An air cylinder in a gripper ends short of the crank it drives, and one part per gripper, 30 a year, bridges the gap. The cylinder's rod has an M16 × 1.5 male thread 32 mm long, and the clevis at the crank has the same thread inside, 32 mm deep. From the rod's shoulder to the clevis is 105 mm, which includes an 8 mm lock nut, 24 mm across flats, at either end of the part; the force is 1178 N in push and less in pull.

Two lock nuts take 16 mm of the 105, so the body is 89 mm long. It is turned from hexagon bar of C45, 24 mm across flats. The same spanner then fits body and nuts, and no flats need milling.

One end is tapped M16 × 1.5. The rod offers 32 - 8 = 24 mm of thread, and the 27 mm deep thread takes it without bottoming. The drill runs 4.5 mm deeper so that the tap has room.

The other end repeats the cylinder rod's own 32 mm stud. After its nut, 24 mm enters the clevis, 1.5 diameters.

A neck of 13.5 mm, 3 mm long, gives the threading tool its run-out and lets the nut seat on the shoulder. It is the weakest section: 1178 / 143 = 8 MPa. Zinc plating protects the steel.

The part in CadQuery (millimetres):

```python
"""Rod extension."""

import math
import cadquery as cq

THREAD, LEAD, THREAD_L = 16, 1.5, 32
EXTENSION_L, EXTENSION_FLATS, EXTENSION_THREAD, EXTENSION_RELIEF = 89, 24, 27, (13.5, 3)
CORE = {4: 3.3, 5: 4.2, 6: 5, 8: 6.8, 10: 8.5, 12: 10.2, 16: 14.5}


def tapped_hole(body, d, depth, pitch):
    """A blind thread, drilled three pitches deeper."""
    return (
        body.faces("<Z").workplane().hole(d, depth)
        .faces("<Z").workplane().hole(CORE[d], depth + 3 * pitch)
    )


def make_rod_extension():
    neck, neck_l = EXTENSION_RELIEF
    rod = (
        cq.Workplane("XY")
        .polygon(6, EXTENSION_FLATS / math.cos(math.pi / 6))
        .extrude(EXTENSION_L)
        .faces(">Z").workplane()
        .circle(neck / 2).extrude(neck_l)
        .faces(">Z").workplane()
        .circle(THREAD / 2).extrude(THREAD_L - neck_l)
        .faces(">Z").chamfer(1)
    )
    return tapped_hole(rod, THREAD, EXTENSION_THREAD, LEAD)


result = make_rod_extension()
```
